- Carries cables and hoses over a robot's shoulder joint and along its first link, and swings with the link.
- Datum: shoulder axis, z = 0 on the duct's underside.
- Below x = 0: a pivot collar, 50 outside, 38 bore, with four M3 threads on a 44 mm circle at 45°.
- Below x = 154: a fixed collar of the same diameters and circle. Its screws go on through it into a plate carried by the link.
- Nine lines come up through one bore and go down through the other. Between them they run with their middle at z = 24, in a bundle 28 wide and 10 high.
- A removable sheet lid closes the top. An M4 earth screw is needed at mid-length.
- A fixed head lies 12 mm below. Another duct turns about x = 280, with a radius of 36 mm there.
- Loads: its own weight, the harness and quick swings. Make 300 a year.

The lines must lie loose on the way from bore to bore, so this is an open trough, milled from 6061 and painted. Walls are 3 mm and the floor 5 mm, which gives the earth screw its thread. Rounds of 37 and 30 mm radius about the two axes make it 221 mm long and 74 wide. It ends at x = 184, clear of the second duct.

The lid needs threads, so an 8 mm wide bar crosses the trough over each axis. The 38 mm bore is cut up through it to z = 30.5, which leaves a bridge 6 mm thick with one M4 thread. The bundle's top is at about z = 29, so it passes beneath.

Each window has four 3.4 mm holes on the 44 mm circle for the collar screws. The trough is 36.5 mm high. Corners where the bars meet the walls are rounded to 3.2 mm for the cutter.

CAD program (CadQuery, mm):

```python
"""Arm duct."""

import math
import cadquery as cq

DUCT_H = 36.5
DUCT_WALL = 3
DUCT_FLOOR = 5
DUCT_END_R = 30
DUCT_1 = 154
COLLAR_BORE = 38
CLEAR = {3: 3.4, 4: 4.5, 5: 5.5, 6: 6.6, 8: 9, 10: 11}


def polar(r, angle):
    return r * math.cos(math.radians(angle)), r * math.sin(math.radians(angle))


def bolt_circle(d, count, start=0, x=0):
    return [(x + px, py) for px, py in (polar(d / 2, start + 360 * i / count) for i in range(count))]


def duct_1_outline(inset=0, z=0):
    """The outline round both ends, drawn at level z."""
    r0, r1 = 37 - inset, DUCT_END_R - inset
    s = (r0 - r1) / DUCT_1
    c = math.sqrt(1 - s**2)
    return (
        cq.Workplane("XY", origin=(0, 0, z))
        .moveTo(r0 * s, -r0 * c)
        .lineTo(DUCT_1 + r1 * s, -r1 * c)
        .threePointArc((DUCT_1 + r1, 0), (DUCT_1 + r1 * s, r1 * c))
        .lineTo(r0 * s, r0 * c)
        .threePointArc((-r0, 0), (r0 * s, -r0 * c))
        .close()
    )


DUCT_BAR = (8, 6)  # width and thickness


def duct(outline, length):
    """A trough, open over the whole bore of each collar; a bridge over each window takes the lid's screw."""
    (width, thick), ends = DUCT_BAR, [(0, 0), (length, 0)]
    bars = cq.Workplane("XY").pushPoints(ends).rect(width, 100).extrude(DUCT_H)
    pockets = (
        outline(DUCT_WALL, DUCT_FLOOR)
        .extrude(DUCT_H - DUCT_FLOOR)
        .cut(bars)
        .edges("|Z")
        .fillet(3.2)
    )
    collar_bolts = [point for x, _ in ends for point in bolt_circle(44, 4, 45, x)]
    base = cq.Workplane("XY")
    return (
        outline()
        .extrude(DUCT_H)
        .cut(pockets)
        .copyWorkplane(base)
        .pushPoints(ends)
        .circle(COLLAR_BORE / 2)
        .cutBlind(DUCT_H - thick)
        .copyWorkplane(base)
        .pushPoints(collar_bolts)
        .circle(CLEAR[3] / 2)
        .cutBlind(DUCT_FLOOR)
        .copyWorkplane(base)
        .pushPoints(ends)
        .circle(4 / 2)
        .cutBlind(DUCT_H)
        .copyWorkplane(base)
        .pushPoints([(length / 2, 0)])
        .circle(4 / 2)
        .cutBlind(DUCT_FLOOR)  # for the earth lug
    )


result = duct(duct_1_outline, DUCT_1)
```
